We need a one-piece wing, 580 mm span and 84 mm chord, for a 137 g radio-controlled plane. It lifts 4 N in a pull-up. Every gram counts.

Measure on the centreline, at seat level, from the line of the straight leading edge outboard of the cabin roof, x forward (the roof is part of the wing and reaches x 5):
- Body: flat seat 39 mm wide; servo leads drop into the cabin between x −68 and −8.
- Both halves rise 1.5° from y 28.
- Ailerons: y 45 to 261, hinge at x −58, 3.2 mm thick, moving 20° each way.
- Servos: 16 x 8.2 x 14 mm, 22 mm long over the ears, lying flat, output at x −23, arm at y 102.
- Strut seats: 4 mm studs, 5.5 mm high with 7 mm flanges, at x −29.5, y 135.
- Rear clamp plate: 23 x 10 mm on top, with a 5.6 mm boss, at x −78.
- Front tongue: 28 mm wide, glued flat below from x −23.5 to −10.5.
- Stiffening rod: 1.5 x 340 mm, at x −10.5.
- Lead tape: 8 mm wide, stuck below over each servo lead at x −25.5, from y 27 to 77.

Yearly need: 30,000.

Moulded foam gives the whole wing in one shot, but at 150 kg/m3 a solid section is too heavy. I keep the upper curve, 9.5 mm high, and hollow the underside into a camber outboard of the seat. That leaves about 3.3 mm of foam in the rear half, which still fills, and saves about 16 g.

The middle stays flat to sit on the body, with a 28 mm wide hollow above the cabin for the leads. Where the camber would leave too little foam to hold anything, local bosses come down: one round each servo pocket and one round each strut stud. They flare at 20°, which spreads the load and releases from the mould.

The pockets, the rod's groove and the 3 mm lead channels all open downward. The aileron bays leave 1 mm at each end and half a millimetre ahead of the hinge line. Trailing edges are blunt, since the foam would not reach a sharp one.

CAD program (CadQuery, mm):

```python
"""Wing."""

import math
import cadquery as cq

SIDES = (1, -1)  # left, right
GLUE = 0.05
SPAN, CHORD, WING_Z, INCIDENCE, DIHEDRAL, ROOT = 580, 84, 37, 1, 1.5, 28
NOSE_Z, EDGE = 1.5, 2.6  # height of the leading edge; trailing edges are blunt enough for foam to fill
UPPER = [(0, NOSE_Z), (-1, 3.4), (-4, 5.7), (-10, 8), (-18, 9.3), (-26, 9.5), (-38, 8.8), (-50, 7.4)]  # straight from here aft
TIP = [(264, 0, -CHORD, 1), (269, -0.5, -83.5, 0.98), (274, -2, -81.5, 0.92), (279, -4.5, -76.5, 0.8), (283, -8, -69, 0.65),
       (286, -12, -61, 0.5), (288.5, -18, -51, 0.33), (SPAN / 2, -26, -41, 0.2)]  # y, leading edge, trailing edge, share of the thickness
HUMP = [(0, 5, 0.26), (8, 4.7, 0.26), (16, 3.4, 0.24), (23.5, 1.1, 0.2)]  # cabin roof: y, leading edge, added thickness
SHOULDER = 25.5  # the crease where the roof meets the wing
AILERON_X, AILERON_IN, AILERON_OUT, AILERON_T, END_GAP = -58, 45, 261, 3.2, 1
HINGE_GAP = 0.5
SPAR_D, SPAR_L, SPAR_X, SPAR_Z = 1.5, 340, -10.5, 2.4
CHANNEL_W, CHANNEL_DEEP, POCKET = 3, 0.9, 5  # servo lead channel and servo pocket
LEAD_X, LEAD_Z, LEAD_SLOPE, LEAD_TAPE = -25.5, 5.5, 6.5, (27, 77)  # flat land for the tape over the channel
TAB_X = -78
TAB_L = 10
TAB_W = 23
TAB_Z = 3.5
TAB_SLOPE = 9
TAB_BOSS = 5.6
TAPE_W = 8
UNDER = [(-4.5, -0.8), (-10, 1.2), (-16, 3.4), (-23, 5.1), (-31, 5.8), (-40, 5.2), (-50, 4.1)]  # the underside is cambered outboard of the saddle
UNDER_Y, UNDER_ROWS = (20, 24), 6  # it runs out at the saddle, and over so many rows of the tip
ROOF_HOLLOW, ROOF_HALF = [(-24, 7.5), (-38, 7), (-66, 2.8)], 14  # room for the leads under the cabin roof: x, height
POD_X, POD_Y, POD_Z, POD_FLARE, STRUT_BOSS = (-40, -14), (81.5, 97), 1.5, 20, 10  # bosses for servo and strut
AILERON_HORN_Y = 102
SERVO_L, SERVO_W, SERVO_UP, SERVO_DOWN, SERVO_AXIS, SERVO_EARS = 16, 8.2, 4.5, 9.5, 4, 22  # 2 g servo
ARM_Z = 8.1
WING_SERVO_X = -23
PLATE = 1
STRUT_X = -29.5
STRUT_Y = (12, 135)
SEAT_D, SEAT_H, SEAT_FLANGE = 4, 5.5, 7


def tan(angle):
    return math.tan(math.radians(angle))


def pos(x, y, z):
    return cq.Location(cq.Vector(x, y, z))


def turn(axis, angle):
    return cq.Location(cq.Vector(0, 0, 0), cq.Vector(*axis), angle)


def spot(place, x=0, y=0, z=0):
    return (place * pos(x, y, z)).toTuple()[0]


def between(pair):
    return sum(pair) / 2


X_AXIS, Y_AXIS = (1, 0, 0), (0, 1, 0)
WING = pos(0, 0, WING_Z) * turn(Y_AXIS, -INCIDENCE)
PANEL = {s: pos(0, s * ROOT, 0) * turn(X_AXIS, s * DIHEDRAL) * pos(0, -s * ROOT, 0) for s in SIDES}  # in the wing
AFT_SLOPE = math.degrees(math.atan2(UPPER[-1][1] - EDGE, UPPER[-1][0] + CHORD))
LEAD_LAND = pos(LEAD_X, 0, LEAD_Z) * turn(Y_AXIS, LEAD_SLOPE)  # in a panel
WING_SERVO = {s: PANEL[s] * pos(WING_SERVO_X, s * (AILERON_HORN_Y - ARM_Z), POCKET - SERVO_W / 2) * turn(X_AXIS, -s * 90) for s in SIDES}  # in the wing
STRUT_TOP = spot(WING * PANEL[1], STRUT_X, STRUT_Y[1], 0)[2] - PLATE / 2
SEATS = {s: pos(STRUT_X, s * STRUT_Y[1], STRUT_TOP) for s in SIDES}


def block(x, y, z):
    """A box between pairs of x, y and z."""
    return cq.Solid.makeBox(abs(x[1] - x[0]), abs(y[1] - y[0]), abs(z[1] - z[0]), cq.Vector(min(x), min(y), min(z)))


def loft(sections, ruled=False):
    return cq.Workplane(obj=cq.Solid.makeLoft(sections, ruled))


def rounded(length, width, radius):
    return cq.Sketch().rect(length, width).vertices().fillet(radius).reset()


def aerofoil(y, front=0, back=-CHORD, full=1, hump=0):
    rise = max(abs(y) - ROOT, 0) * tan(DIHEDRAL)

    def at(x, z):
        share = full + hump if z > EDGE else (1 + full) / 2
        return cq.Vector(front + x * (front - back) / CHORD, y, rise + NOSE_Z + (z - NOSE_Z) * share)

    nose, upper, lower = [at(-6, 0), at(-2, 0.3), *(at(*p) for p in UPPER)], at(-CHORD, EDGE), at(-CHORD, 0)
    knots = [0, 4, 6.5, 8.7, 12.5, 19, 27, 35, 47, 59]
    k = (front - back) / CHORD
    curve = cq.Edge.makeSpline(nose, tangents=[cq.Vector(k, 0, 0), (upper - nose[-1]).normalized() * k], parameters=knots, scale=False)
    corners = [nose[-1], upper, lower, nose[0]]
    return cq.Wire.assembleEdges([curve, *(cq.Edge.makeLine(a, b) for a, b in zip(corners, corners[1:]))])


def servo_pocket(side):
    """Case, ears and arm of a servo that lies on its side, open downward."""
    mid, play = SERVO_AXIS - SERVO_L / 2, 0.15
    half = SERVO_W / 2 + GLUE
    pocket = (
        cq.Workplane("XZ", origin=(0, half, 0))
        .moveTo(mid, (SERVO_UP - SERVO_DOWN) / 2)
        .rect(SERVO_L + 2 * play, SERVO_UP + SERVO_DOWN + 2 * play)
        .extrude(2 * half)
        .moveTo(mid, PLATE / 2)
        .rect(SERVO_EARS + 2 * play, PLATE + 4 * play)
        .extrude(2 * half)
        .moveTo(-2, ARM_Z - 1)
        .rect(SERVO_L - 3.7, 7)
        .extrude(2 * half)
    )
    return cq.Workplane(obj=pocket.val().moved(WING_SERVO[side]))


def tab_place():
    return pos(TAB_X, 0, TAB_Z) * turn(Y_AXIS, -TAB_SLOPE)


def wing_skin():
    edge, front, hump = HUMP[-1]
    panel = loft([aerofoil(edge, front, hump=hump), aerofoil(SHOULDER), aerofoil(ROOT), aerofoil(TIP[0][0])], ruled=True)
    panel = panel.union(loft([aerofoil(*row) for row in TIP]))
    roof = loft([aerofoil(y, front, hump=hump) for y, front, hump in [(-y, f, h) for y, f, h in HUMP[:0:-1]] + HUMP])
    return panel.union(panel.mirror("XZ")).union(roof)


def under_section(y, front=0, back=-CHORD, full=1):
    """The air under the cambered underside at y; it sinks with the upper face, so that the wall stays as thick."""
    rise, sink = (y - ROOT) * tan(DIHEDRAL), (1 - full) * (max(z for _, z in UPPER) - NOSE_Z)

    def at(x, z):
        return cq.Vector(front + x * (front - back) / CHORD, y, rise + z - sink)

    arch, end = [at(*p) for p in UNDER], at(-CHORD - 1, EDGE - AILERON_T - tan(AFT_SLOPE))
    curve = cq.Edge.makeSpline(arch, parameters=[UNDER[0][0] - x for x, _ in UNDER])
    down = cq.Vector(0, 0, 2)
    corners = [arch[-1], end, end - down, arch[0] - down, arch[0]]
    return cq.Wire.assembleEdges([curve, *(cq.Edge.makeLine(a, b) for a, b in zip(corners, corners[1:]))])


def undercamber():
    """What is taken from under the left wing, around the bosses for its servo and strut."""
    air = loft([under_section(UNDER_Y[0], full=0.25), under_section(UNDER_Y[1]), *(under_section(*row) for row in TIP[:UNDER_ROWS])], ruled=True)
    pod = (
        cq.Workplane(cq.Plane(PANEL[1] * pos(between(POD_X), between(POD_Y), POD_Z)))
        .placeSketch(rounded(POD_X[1] - POD_X[0], POD_Y[1] - POD_Y[0], 3))
        .extrude(UPPER[5][1] - POD_Z, taper=-POD_FLARE)
    )
    boss = cq.Solid.makeCone(STRUT_BOSS / 2, STRUT_BOSS / 2 + UPPER[5][1] * tan(POD_FLARE), UPPER[5][1])
    return air.cut(pod).cut(boss.moved(PANEL[1] * pos(STRUT_X, STRUT_Y[1], 0)))


def spar_path():
    """The spar from right to left: y, z."""
    left = [spot(PANEL[1], SPAR_X, y, SPAR_Z)[1:] for y in (ROOT, SPAR_L / 2)]
    return [(-y, z) for y, z in reversed(left)] + left


groove, case_y = SPAR_D / 2 + GLUE, AILERON_HORN_Y - ARM_Z - SERVO_DOWN
air, spar = undercamber(), spar_path()
wing = wing_skin().cut(air).cut(air.mirror("XZ"))
for s in SIDES:
    aileron = block((-CHORD - 1, AILERON_X + HINGE_GAP), (s * (AILERON_IN - END_GAP), s * (AILERON_OUT + END_GAP)), (-2, 12))
    land = block((-TAPE_W / 2 - 0.2, TAPE_W / 2 + 0.2), (s * (LEAD_TAPE[0] - 0.5), s * (LEAD_TAPE[1] + 0.5)), (-2, 0))
    channel = block((LEAD_X - CHANNEL_W / 2, LEAD_X + CHANNEL_W / 2), (s * (ROOF_HALF - 2), s * (case_y + 1)), (-2, LEAD_Z + CHANNEL_DEEP))
    seat = (
        cq.Workplane("XY", origin=spot(WING.inverse * SEATS[s]))
        .circle(SEAT_D / 2 + 0.1)
        .extrude(SEAT_H + 0.1)
        .moveTo(0, 0)
        .circle(SEAT_FLANGE / 2 + 0.1)
        .extrude(PLATE + GLUE)
    )
    wing = (
        wing.cut(aileron.moved(PANEL[s]))
        .cut(servo_pocket(s))
        .cut(land.moved(PANEL[s] * LEAD_LAND))
        .cut(channel.moved(PANEL[s]))
        .cut(seat)
    )

roof_hollow = (
    cq.Workplane("XZ", origin=(0, ROOF_HALF, 0))
    .polyline([(ROOF_HOLLOW[0][0] + 0.3, -1), *ROOF_HOLLOW, (ROOF_HOLLOW[-1][0] - 0.2, -1)])
    .close()
    .extrude(2 * ROOF_HALF)
)
spar_groove = (
    cq.Workplane("YZ", origin=(SPAR_X - groove, 0, 0))
    .polyline([(y + math.copysign(0.5, y), z + groove) for y, z in spar] + [(s * (SPAR_L / 2 + 0.5), -1) for s in SIDES])
    .close()
    .extrude(2 * groove)
)
tab_face = rounded(TAB_L + 0.3, TAB_W + 0.3, 1.1).faces().val().moved(tab_place())
tab_recess = cq.Solid.extrudeLinear(tab_face, cq.Vector(0, 0, 3))
tab_hole = cq.Workplane("XY", origin=(TAB_X, 0, -6)).circle(TAB_BOSS / 2 + 0.1).extrude(12)

result = wing.cut(roof_hollow).cut(spar_groove).cut(tab_recess).cut(tab_hole)
```
